- Covers the top of a drone's camera cage, cushions the camera, and ends its tilt.
- Datum: x forward from the craft's centre, z up from the main plate's top.
- It fits between two upright side plates, 20 mm apart. Their top edge runs from z = 18 at x = 50 to z = 21 at x = 65 and z = 19.8 at x = 75.
- Two aluminium spacers, 4 mm across, cross it at (51, 14.7) and (65.5, 17.6). They are pushed in before the side plates are screwed to them.
- The camera turns about (71, −5.5). Its top is flat, 18.1 mm above that axis when level, from 11 mm behind it to 14 mm ahead, with a dip between 3 and 8 mm ahead. The body's edges are rounded by 1.5 mm, and ahead of the dip only the middle 4 mm of the width is flat.
- It must stop at level and at 35 degrees up.
- In a crash the side plates take flat blows, but branches and edges can strike this part.
- 2,000 a year.

As both cover and end stop, the hood should be soft, so it is TPU. Two bores of 3.7 mm stretch over the 4 mm spacers and hold it without screws. Each has a lead-in where the spacer enters.

The underside does the stopping. One flat lies where the camera's top is when level, 8 to 10.5 mm behind the axis. Another lies where it is at 35 degrees, and meets the front part of that top. The camera rests on a face each time, not on a corner.

The section is nearly the same across the full 20 mm between the side plates, and its top stays just under theirs. A hollow in the underside, between the spacers, thins the wall, which helps a moulded piece cool without sinking. It doesn't go far enough: the wall is 1.2 mm over the front spacer, but a lump 6 mm thick is left between that spacer and the hollow, and is likely to sink, just above the level stop. Before the mould is made, the part needs a 3 mm hole across its full width at (60.8, 16.2), which leaves 1.5 mm around it. The thickest place is then 4.7 mm, beside the rear spacer.

It is injection moulded along its width, with half a degree of draft. That makes it slightly narrower in section at one end, which doesn't affect the stops' use.

The model, in CadQuery:

```python
"""Hood. Drawn from the side: x forward, y up from the main plate's top, z across from the left side plate to the right."""

import cadquery as cq

DRAFT, LEAD_IN = 1, 0.3                 # degrees on moulded walls, halved for this part, and millimetres at the mouths of its bores
CROSS_D = 4
STRETCH = 0.3
CAGE_GAP = 20                                                           # for a 20 mm digital camera
CROSS_POSTS = [(51, 14.7), (65.5, 17.6)]
PIVOT, CAMERA_HOLES = (71, -5.5), 16                                    # the camera has two M2 a side, 16 apart
TILT_MAX = 35
HOOD_TOP = [(53.6, 11.5, 3), (47.8, 11.5, 2.5), (47.8, 17.9, 3.1), (58, 18.4, 14), (65.2, 20.9, 2), (67.8, 20.1, 4), (72, 19.4, 0.6)]
HOOD_LEVEL_STOP, HOOD_TOP_STOP = (-10.5, -8), (7, 13.5)                 # where the camera's top meets it, along the camera from its pivot
HOOD_HOLLOW = (57.5, 15, 1.5)                                           # thins the wall between the spacers
HOOD_BORE = CROSS_D - STRETCH
CAMERA_H = 20.2
CAMERA_TOP = (CAMERA_HOLES + CAMERA_H) / 2


def rounded(corners):
    """An outline of straight edges with a radius at each corner."""
    outline = cq.Wire.makePolygon([cq.Vector(x, y, 0) for x, y, _ in corners], close=True)
    face = cq.Face.makeFromWires(outline)
    for x, y, r in corners:
        if r:
            corner = min(face.Vertices(), key=lambda v: (v.Center() - cq.Vector(x, y, 0)).Length)
            face = face.fillet2D(r, [corner])
    return face.outerWire()


def post_bore(d, z0, z1):
    """The room for a post in a soft fitting, with a lead-in at the top, where the post enters."""
    r = d / 2
    return (
        cq.Workplane("XZ")
        .polyline([(0, z0), (r, z0), (r, z1 - LEAD_IN), (r + LEAD_IN, z1), (0, z1)])
        .close()
        .revolve(360, (0, 0, 0), (0, 1, 0))
    )


def camera_top(along, tilt):
    """A corner of the hood that lies on the camera's top at that tilt."""
    turn = cq.Location((*PIVOT, 0), (0, 0, 1), tilt)
    x, y, _ = (turn * cq.Location((along, CAMERA_TOP, 0))).toTuple()[0]
    return x, y, 0.6


bore = post_bore(HOOD_BORE, 0, CAGE_GAP)
underside = [camera_top(along, TILT_MAX) for along in HOOD_TOP_STOP[::-1]] + [camera_top(along, 0) for along in HOOD_LEVEL_STOP[::-1]]
section = rounded(HOOD_TOP + underside + [HOOD_HOLLOW])
hood = cq.Workplane("XY").add(section).toPending().extrude(CAGE_GAP, taper=DRAFT / 2)
for x, y in CROSS_POSTS:
    hood = hood.cut(bore.translate((x, y, 0)))

result = hood
```
